Two heat sinks cool the output rectifiers of a server power supply, one along each side of the board; one design should serve both sides. That makes 100,000 a year.

Take the origin at the board's top face, at the middle of the sink's length and thickness.

- Two TO-220 rectifiers sit on the face toward the board's middle, at x = -10.75 and 1.25, with their M3 screws 16.3 above the board. The screws reach 6.1 mm past the device.
- The worse sink takes about 8 W. Air up to 35 °C flows along x.
- The steel cover lies 32.6 above the board and should take some of the heat. M3 screws enter from it at x = ±22.75, 7.2 deep.
- From below, at the same x, come a board screw reaching 7.2 and a spacer's stud reaching 4.4.
- The case wall is 11.8 from the middle of the sink, on the side away from the rectifiers.

To serve both sides, the sink must work either way up. Its section is therefore symmetrical about 16.3 mm, half the 32.6 between board and cover, and both edges have the same tapped holes.

It is extruded in aluminium 6063-T6 and sawn to 54.5. The spine is 6 thick, which leaves 1.5 mm of wall on each side of an M3 thread in its edge. Threads are 8.5 deep, enough for the longest screw.

Six fins, 1.4 thick and 7 long, point to the case wall and stop 1.8 short of it. They run along the air. The middle gap, 4.2 wide, lies at the rectifiers' height, so a screw tip that comes through the spine by 0.1 meets no fin.

The surface is about 85 cm². At an estimated 20 W/m²K, 8 W raises it 47 K above the air, before counting what the cover takes through the upper edge.

The model, in FreeCAD:

```python
"""Secondary sink."""

import FreeCAD as App
import Part
from FreeCAD import Vector

HEIGHT = 40.8
SHEET = 0.8
ROOF = HEIGHT - SHEET
M3 = 3
M3_CORE = 2.5
SINK_SCREW_X, SINK_Y = (129, 174.5), 24.5
POST_H = 5
BOARD_T = 1.6
BOARD_Z = SHEET + POST_H
DECK = BOARD_Z + BOARD_T
SPINE, FIN, FIN_L, FIN_PITCH, FIN_R, SINK_FINS = 6, 1.4, 7, 5.6, 0.5, 6
SINK_X, SINK_L, SINK_H = sum(SINK_SCREW_X) / 2, 54.5, ROOF - DECK
DEVICE_Z, TAP_DEPTH, DRILL_DEPTH = SINK_H / 2, 8.5, 10.5
SINK_FACE = SINK_Y - SPINE / 2
PARTS = {  # reference: leads, x, y, angle
    "D5": ("TO-220", 141, SINK_FACE, 0), "D6": ("TO-220", 153, SINK_FACE, 0),
}


def sink_section():
    """Corners (y, z) of the secondary sink: a spine with fins on one side, alike either way up."""
    root, tip, corners = SPINE / 2, SPINE / 2 + FIN_L, []
    for z in (SINK_H / 2 + (i - (SINK_FINS - 1) / 2) * FIN_PITCH for i in range(SINK_FINS)):
        corners += [(root, z - FIN / 2), (tip, z - FIN / 2), (tip, z + FIN / 2), (root, z + FIN / 2)]
    return [(-root, 0), (root, 0), *corners, (root, SINK_H), (-root, SINK_H)]


SINK_TAPS = (SPINE, [PARTS[ref][1] - SINK_X for ref in ("D5", "D6")], [(x - SINK_X, z) for x in SINK_SCREW_X for z in (0, SINK_H)])


def heat_sink(section, length, spine, across, upright):
    points = [Vector(-length / 2, y, z) for y, z in section]
    outline = Part.makePolygon(points + points[:1])
    sink = Part.Face(outline).extrude(Vector(length, 0, 0))
    long_edges = [e for e in sink.Edges if abs(e.tangentAt(e.FirstParameter).x) > 0.99]
    sink = sink.makeFillet(FIN_R, long_edges)
    for x in across:
        sink = sink.cut(Part.makeCylinder(M3 / 2, spine, Vector(x, spine / 2, DEVICE_Z), Vector(0, -1, 0)))
    for x, z in upright:
        inward = Vector(0, 0, -1 if z else 1)
        for diameter, depth in ((M3, TAP_DEPTH), (M3_CORE, DRILL_DEPTH)):
            sink = sink.cut(Part.makeCylinder(diameter / 2, depth, Vector(x, 0, z), inward))
    return sink


result = heat_sink(sink_section(), SINK_L, *SINK_TAPS)
Part.show(result)
```
